Keeps loose leads off turning gears in a crawler's sealed body. In mm: x runs back from the front axle, y sideways, z up from axle height.

- Gear trains line both sides; their pins start at y = ±34.8. Rear bevel gears reach x = 278.
- Circuit board 70 x 62, centred at x = 51, underside at z = 15.4, with plugs pointing down.
- Two motors above reach down to z = -16 and out to y = ±32 at their tails.
- The cover below lies at z = -29, the roof at z = 25, the side walls at y = ±45.
- M3 threads in downward faces: (223, ±17.5) at z = -19 and (-14, 0) at z = -14.
- Five leads of 4, 3.2, 2.4, 2.4 and 2 mm run between tail and board. The thinnest joins from the +y side near x = 190. They are laid in from below and must stay put with the cover off.
- 200 a year, in dry air with some grease.

One piece has to weave between board, motors and gears, and 200 a year don't repay a mould. It is sintered from PA12 powder, which needs no supports and allows 1.5 mm walls in any direction.

A well surrounds the board. Its side walls stand at y = 32.5 to 34, which leaves 1.5 mm to the board and 0.8 mm to the gear pins. Behind it a channel 24 mm wide inside runs under the motors, and its roof stays 3 mm below them. At x = 280.5 to 282 a screen, braced by two webs, closes off the bevel gears.

The duct is open downward. Six combs, 2 mm thick, hold a lane for each lead. Each lane's mouth narrows to 0.8 of the lead's diameter, so leads snap in and stay. A notch at x = 182 to 195 admits the side lead. The lower edge ends 0.5 mm above the cover, and three ears 3 mm thick take the screws. Front and rear screws lie 237 mm apart, where sintering's usual 0.3% comes to 0.7 mm either way, and the play in round 3.4 mm holes would take up only 0.4 mm. So the two rear holes are slots 3.4 mm wide and 5 mm long, along x: with the play in the round front hole they take up 1.2 mm either way.

The part in FreeCAD (millimetres):

```python
"""Wire duct. Walls the wiring off from the gears: a well round the main board, a channel under the drives, and a screen before the tail.
It is open toward the belly, from where the leads are snapped into its combs."""

import FreeCAD as App
import Part
from FreeCAD import Vector

BAY_Y = 45
BAY_TOP = 25
BLOCK_R = 14
BOSS_Z = 17
BULKHEAD_FOOT = -19
MAIN_BOARD_X = 51
MAIN_BOARD = (70, 62)
DUCT_X0, DUCT_X1, DUCT_Y, DUCT_BOTTOM, DUCT_WALL, DUCT_EAR_T = 110, 282, 12, -28.5, 1.5, 3
DUCT_COMBS, DUCT_NOTCH, WELL_Y = (DUCT_X0, 142, 174, 205, 243, DUCT_X1 - 2), (182, 195), 32.5
DUCT_SCREWS, DUCT_NOSE_SCREW = [(223, s * 17.5) for s in (-1, 1)], (-14, 0)
DUCT_SLOT = 5  # length of the rear screws' slots, which take up the sintered part's error along x
LANE_Z, LANES = -23.5, {"head": (-8, 4), "supply": (-2.3, 3.2), "data": (2, 2.4), "rear camera": (5.8, 2.4), "brake": (9.4, 2)}  # y and diameter of each lead
CLEAR = {2: 2.4, 2.5: 2.9, 3: 3.4, 4: 4.5, 5: 5.5, 6: 6.6, 8: 9}
X, Y, Z = Vector(1, 0, 0), Vector(0, 1, 0), Vector(0, 0, 1)
SIDES = (-1, 1)


def outline(*runs):
    """A face through runs of points (x, y, z), joined by lines; a run of three points is an arc."""
    runs = [[Vector(*p) for p in run] for run in runs]
    edges = []
    for run, following in zip(runs, runs[1:] + runs[:1]):
        if len(run) == 3:
            edges.append(Part.Arc(*run).toShape())
        edges.append(Part.LineSegment(run[-1], following[0]).toShape())
    return Part.Face(Part.Wire(edges))


def box(x0, x1, y0, y1, z0, z1):
    return Part.makeBox(x1 - x0, abs(y1 - y0), z1 - z0, Vector(x0, min(y0, y1), z0))


def rounded(plate, r):
    """Rounds the four corners of a plate that is as thick as the duct's wall."""
    return plate.makeFillet(r, [e for e in plate.Edges if abs(e.Length - DUCT_WALL) < 1e-6])


roof, side, well, top = BULKHEAD_FOOT - DUCT_WALL, DUCT_Y + DUCT_WALL, WELL_Y + DUCT_WALL, BAY_TOP - 1
front, screen = MAIN_BOARD_X - MAIN_BOARD[0] / 2, DUCT_X1 - DUCT_WALL

walls = [
    box(DUCT_X0, DUCT_X1, -side, side, roof, BULKHEAD_FOOT),
    box(DUCT_X0, DUCT_X0 + 10, -well, well, roof, BULKHEAD_FOOT),
    box(DUCT_X0, DUCT_X0 + DUCT_WALL, -well, well, DUCT_BOTTOM, BULKHEAD_FOOT),
    box(front - DUCT_WALL, front, -well, well, DUCT_BOTTOM, BOSS_Z - 2),
    rounded(box(screen, DUCT_X1, 2.5 - BAY_Y, BAY_Y - 2.5, DUCT_BOTTOM, top), 2),
]
for s in SIDES:
    walls.append(box(front - DUCT_WALL, DUCT_X0 + 10, s * WELL_Y, s * well, DUCT_BOTTOM, top))
    walls.append(box(DUCT_X0, DUCT_X1, s * DUCT_Y, s * side, DUCT_BOTTOM, BULKHEAD_FOOT))
    y = s * DUCT_Y
    gusset = outline([(screen - 9, y, BULKHEAD_FOOT)], [(screen, y, BULKHEAD_FOOT)], [(screen, y, top)], [(screen - 1, y, top)])
    walls.append(gusset.extrude(Y * (s * DUCT_WALL)))

cuts = [rounded(box(*DUCT_NOTCH, DUCT_Y, side, DUCT_BOTTOM - 2, roof), 1)]  # lets the brake resistor's lead in
for x in DUCT_COMBS:
    walls.append(box(x, x + 2, -DUCT_Y, DUCT_Y, DUCT_BOTTOM, roof))
for y, d in LANES.values():
    lane = outline(
        [(DUCT_X0, y + 0.5 * d, DUCT_BOTTOM)],
        [(DUCT_X0, y + 0.4 * d, LANE_Z - 0.5 * d)],
        [(DUCT_X0, y + 0.4 * d, LANE_Z - 0.3 * d), (DUCT_X0, y, LANE_Z + 0.5 * d), (DUCT_X0, y - 0.4 * d, LANE_Z - 0.3 * d)],
        [(DUCT_X0, y - 0.4 * d, LANE_Z - 0.5 * d)],
        [(DUCT_X0, y - 0.5 * d, DUCT_BOTTOM)],
    )
    cuts.append(lane.extrude(X * (DUCT_X1 - DUCT_X0)))

r = CLEAR[3] / 2
for x, y in DUCT_SCREWS:
    out = y / abs(y)
    z = BULKHEAD_FOOT - DUCT_EAR_T
    ear = outline([(x - 5, out * DUCT_Y, z)], [(x + 5, out * DUCT_Y, z)], [(x + 5, y, z), (x, y + out * 5, z), (x - 5, y, z)])
    walls.append(ear.extrude(Z * DUCT_EAR_T))
    end = DUCT_SLOT / 2
    slot = outline(
        [(x + end - r, y - r, z), (x + end, y, z), (x + end - r, y + r, z)],
        [(x - end + r, y + r, z), (x - end, y, z), (x - end + r, y - r, z)],
    )
    cuts.append(slot.extrude(Z * DUCT_EAR_T))

x, y = DUCT_NOSE_SCREW
z = -BLOCK_R - DUCT_EAR_T
nose = outline([(front, -5, z)], [(front, 5, z)], [(x, 5, z), (x - 5, 0, z), (x, -5, z)])
walls.append(nose.extrude(Z * DUCT_EAR_T))
cuts.append(Part.makeCylinder(r, DUCT_EAR_T, Vector(x, y, z)))

duct = walls[0].multiFuse(walls[1:]).removeSplitter()
result = duct.cut(cuts).removeSplitter()
Part.show(result)
```
